- Carries a sprue picker's column on the top of a press platen, and lets the column turn 90° by hand for a mould change.
- Datum: column axis at x = 0, y = 0; platen top at z = 0; platen face at x = −143 mm.
- Platen: four M10 bolts at x = −124 and −74, y = ±90.
- Column collar: 120 mm across, turns on a level face at z = 86.
- Fixed king pin on the axis: 28 mm square with 6 mm corner radii. A clamp screw with a 50 mm head pulls it down from below; its lever swings out toward +x.
- Stop pin in the collar: 8 mm, 42 mm from the axis, reaches 7 mm below the collar and travels from 180° to 270°.
- Index plunger: M16x1.5, 41 mm from the axis at 22.5°, worked from below.
- Loads: 300 N·m overturning along x, 150 N·m about the column axis.
- Oil mist; 400 a year.

The clamp screw and index plunger are worked from underneath, so the foot has to be hollow and open at the back. That shape, at 400 a year, suits a sand casting in A356 with its working faces milled and the rest painted.

An 18 mm sole runs forward to the platen face and takes the bolts in 11 mm slots, open at the sides. The rows are 50 mm apart, so 300 N·m pulls at most 300 / 0.05 / 2 = 3 kN on a bolt.

The walls taper up to a round deck and are about 12 mm thick at mid-height. The deck is milled to 10 mm where the clamp screw bears. A square hole keys the king pin. An arc groove, 8.2 mm wide and 8 mm deep, ends the turn at 0° and 90°. The threaded hole for the plunger takes 150 / 0.041 = 3.7 kN of side load.

The model, in FreeCAD:

```python
"""Foot."""

import math
import FreeCAD as App
import Part
from FreeCAD import Vector

Z = Vector(0, 0, 1)


def polar(radius, degrees, z=0):
    return Vector(radius * math.cos(math.radians(degrees)), radius * math.sin(math.radians(degrees)), z)


SWIVEL = 90
SOLE_X, SOLE_HALF, SOLE_T = (-143, -45), 109, 18
BOLT_X, BOLT_Y, BOLT_SLOT = (-124, -74), 90, 11  # platen top: four M10 bolts on 50 x 180
FOOT_H, FOOT_DECK = 86, 76
FOOT_ROWS = [(-3, -138, 64, 84, 2.6), (12, -128, 62, 80, 2.6), (21, -104, 61, 71, 2.5), (31, -85, 60, 64, 2.4),  # z, x from, x to, half width, fullness
             (46, -69, 59, 59, 2.2), (66, -60, 57, 57, 2), (FOOT_H + 3, -55, 55, 55, 2)]
FOOT_ROOM = [(-3, -92, 50, 62, 2.4), (14, -80, 49, 56, 2.3), (31, -65, 48, 51, 2.2), (50, -54, 47, 47, 2.1), (FOOT_DECK - 2, -45, 45, 45, 2)]
FOOT_BACK = (-4, 30)  # the open back leans from the sole to the deck
LOCK_FACE_D = 56
SPIGOT_SQUARE = 28
SQUARE_ROUND = 6
STOP_R, STOP_PIN, STOP_FROM, STOP_DEPTH = 42, 8, 180, 8  # swivel stop pin and its groove
INDEX_R = 41
INDEX_AT = 22.5
INDEX_TAP_D = 16
INDEX_SEAT_W = 28


def rounded(x, y, radius, z):
    """A level rectangle with round corners."""
    centres = [Vector(x[1] - radius, y[1] - radius, z), Vector(x[0] + radius, y[1] - radius, z),
               Vector(x[0] + radius, y[0] + radius, z), Vector(x[1] - radius, y[0] + radius, z)]
    edges = []
    for k, centre in enumerate(centres):
        out = polar(radius, 90 * (k + 1))
        edges.append(Part.makeCircle(radius, centre, Z, 90 * k, 90 * (k + 1)))
        edges.append(Part.makeLine(centre + out, centres[(k + 1) % 4] + out))
    return Part.Wire(edges)


def slot(a, b, width):
    """A level slot face with its end centres at a and b."""
    along = (b - a) * (width / 2 / (b - a).Length)
    side = Vector(-along.y, along.x, 0)
    edges = [Part.LineSegment(a - side, b - side), Part.Arc(b - side, b + along, b + side),
             Part.LineSegment(b + side, a + side), Part.Arc(a + side, a - along, a - side)]
    return Part.Face(Part.Wire([e.toShape() for e in edges]))


def spline(points, first, last):
    """A cubic spline through points at parameters 0, 1, 2..., with the given end derivatives."""
    n = len(points) - 1
    gains, parts = [0.0], [first]
    for k in range(1, n):
        gain = 1 / (4 - gains[-1])
        parts.append(((points[k + 1] - points[k - 1]) * 3 - parts[-1]) * gain)
        gains.append(gain)
    ways = [last]
    for k in range(n - 1, 0, -1):
        ways.append(parts[k] - ways[-1] * gains[k])
    ways = [first] + ways[::-1]
    poles = [points[0], points[0] + first * (1 / 3)]
    for k in range(1, n):
        poles.append(points[k] * 2 - points[k + 1] + (ways[k] * 2 + ways[k + 1]) * (1 / 3))
    poles += [points[n] - last * (1 / 3), points[n]]
    curve = Part.BSplineCurve()
    curve.buildFromPolesMultsKnots(poles, [4] + [1] * (n - 1) + [4], [float(k) for k in range(n + 1)], False, 3)
    return curve.toShape()


def section(z, x0, x1, half, n):
    """A level outline, x0 to x1 long. n: 2 is an ellipse, 3 is fuller."""
    middle, reach, edges = (x0 + x1) / 2, (x1 - x0) / 2, []
    turns = [k * math.pi / 400 for k in range(401)]
    rise = [abs(math.sin(t)) ** (2 / n) if 0 < k < 400 else 0 for k, t in enumerate(turns)]
    for wide in (half, -half):
        fine = [Vector(middle + reach * math.copysign(abs(math.cos(t)) ** (2 / n), math.cos(t)), wide * r, z) for t, r in zip(turns, rise)]
        run = [0.0]
        for a, b in zip(fine, fine[1:]):
            run.append(run[-1] + (b - a).Length)
        points, i = [fine[0]], 0
        for k in range(1, 12):
            s = run[-1] * k / 12
            while run[i + 1] <= s:
                i += 1
            points.append(fine[i] + (fine[i + 1] - fine[i]) * ((s - run[i]) / (run[i + 1] - run[i])))
        points.append(fine[-1])
        way = Vector(0, math.copysign(run[-1] / 12, wide), 0)
        edges.append(spline(points, way, way * -1))
    return Part.Wire(edges)


def flowing(rows, count=24):
    """A smooth upright body through rows (z, x from, x to, half width, fullness), lofted at even steps."""
    steps = [math.hypot(b[0] - a[0], max(abs(v - u) for u, v in zip(a[1:4], b[1:4]))) for a, b in zip(rows, rows[1:])]
    rates = [[(v - u) / h for u, v in zip(a, b)] for a, b, h in zip(rows, rows[1:], steps)]
    slopes = [rates[0], *([2 * p * q / (p + q) if p * q > 0 else 0 for p, q in zip(a, b)] for a, b in zip(rates, rates[1:])), rates[-1]]
    wires = []
    for i in range(count):
        s, k = i * sum(steps) / (count - 1), 0
        while k < len(steps) - 1 and s > steps[k]:
            s, k = s - steps[k], k + 1
        t, h = s / steps[k], steps[k]
        row = [(1 + 2 * t) * (1 - t) ** 2 * a + t * (1 - t) ** 2 * h * p + t * t * (3 - 2 * t) * b + t * t * (t - 1) * h * q
               for a, b, p, q in zip(rows[k], rows[k + 1], slopes[k], slopes[k + 1])]
        wires.append(section(*row))
    return Part.makeLoft(wires, True, False, False, 8)


def foot_skin():
    """The foot's outside."""
    inset = (SOLE_T + 3) * math.tan(math.radians(2))
    low = rounded(SOLE_X, (-SOLE_HALF, SOLE_HALF), 5, -3)
    high = rounded((SOLE_X[0] + inset, SOLE_X[1] - inset), (-SOLE_HALF + inset, SOLE_HALF - inset), 5 - inset, SOLE_T)
    sole = Part.makeLoft([low, high], True, True)
    skin = flowing(FOOT_ROWS).fuse(sole)
    return skin.common(Part.makeBox(400, 400, FOOT_H, Vector(-200, -200, 0)))


def foot_room(below=3):
    """The hollow under the deck, and the open back through which the lock lever swings."""
    room = flowing(FOOT_ROOM, count=12)
    top = [e for e in room.Edges if e.BoundBox.ZMin > FOOT_DECK - 2.5]
    room = room.makeFillet(3, top)
    lean = (FOOT_BACK[1] - FOOT_BACK[0]) / (FOOT_DECK - 2)
    wires = []
    for x0, x1, half, z in [(FOOT_BACK[0] - lean * below, 100, 95, -below), (FOOT_BACK[1], 94, 89, FOOT_DECK - 3)]:
        wires.append(Part.makePolygon([Vector(x0, -half, z), Vector(x1, -half, z), Vector(x1, half, z), Vector(x0, half, z), Vector(x0, -half, z)]))
    return room.fuse(Part.makeLoft(wires, True, True))


def stop_groove():
    r, z = (STOP_PIN + 0.2) / 2, FOOT_H - STOP_DEPTH
    centre, end = Vector(0, 0, z), STOP_FROM + SWIVEL
    groove = Part.Wire([
        Part.makeCircle(STOP_R + r, centre, Z, STOP_FROM, end),
        Part.Arc(polar(STOP_R + r, end, z), polar(STOP_R, end, z) + polar(r, end + 90), polar(STOP_R - r, end, z)).toShape(),
        Part.makeCircle(STOP_R - r, centre, Z, STOP_FROM, end),
        Part.Arc(polar(STOP_R - r, STOP_FROM, z), polar(STOP_R, STOP_FROM, z) + polar(r, STOP_FROM - 90), polar(STOP_R + r, STOP_FROM, z)).toShape(),
    ])
    return Part.Face(groove).extrude(Vector(0, 0, STOP_DEPTH))


def bolt_slots():
    return [slot(Vector(x, s * BOLT_Y, 0), Vector(x, s * (BOLT_Y + 30), 0), BOLT_SLOT).extrude(Vector(0, 0, SOLE_T + 1))
            for x in BOLT_X for s in (-1, 1)]


def spigot_square():
    half = SPIGOT_SQUARE / 2
    square = Part.Face(rounded((-half, half), (-half, half), SQUARE_ROUND, FOOT_DECK))
    return square.extrude(Vector(0, 0, FOOT_H - FOOT_DECK))


def index_seat():
    """The face for the index plunger's nut; it runs into the lock face."""
    z = FOOT_DECK - 5
    return slot(polar(INDEX_R / 2, INDEX_AT, z), polar(INDEX_R, INDEX_AT, z), INDEX_SEAT_W).extrude(Vector(0, 0, 5))


foot = foot_skin()
foot = foot.cut(foot_room())
for cutter in bolt_slots():
    foot = foot.cut(cutter)
foot = foot.cut(stop_groove())
foot = foot.cut(Part.makeCylinder(LOCK_FACE_D / 2, 5, Vector(0, 0, FOOT_DECK - 5)))
foot = foot.cut(index_seat())
foot = foot.cut(spigot_square())
foot = foot.cut(Part.makeCylinder(INDEX_TAP_D / 2, FOOT_H - FOOT_DECK + 0.6, polar(INDEX_R, INDEX_AT, FOOT_DECK - 0.3)))

result = foot.removeSplitter()
Part.show(result)
```
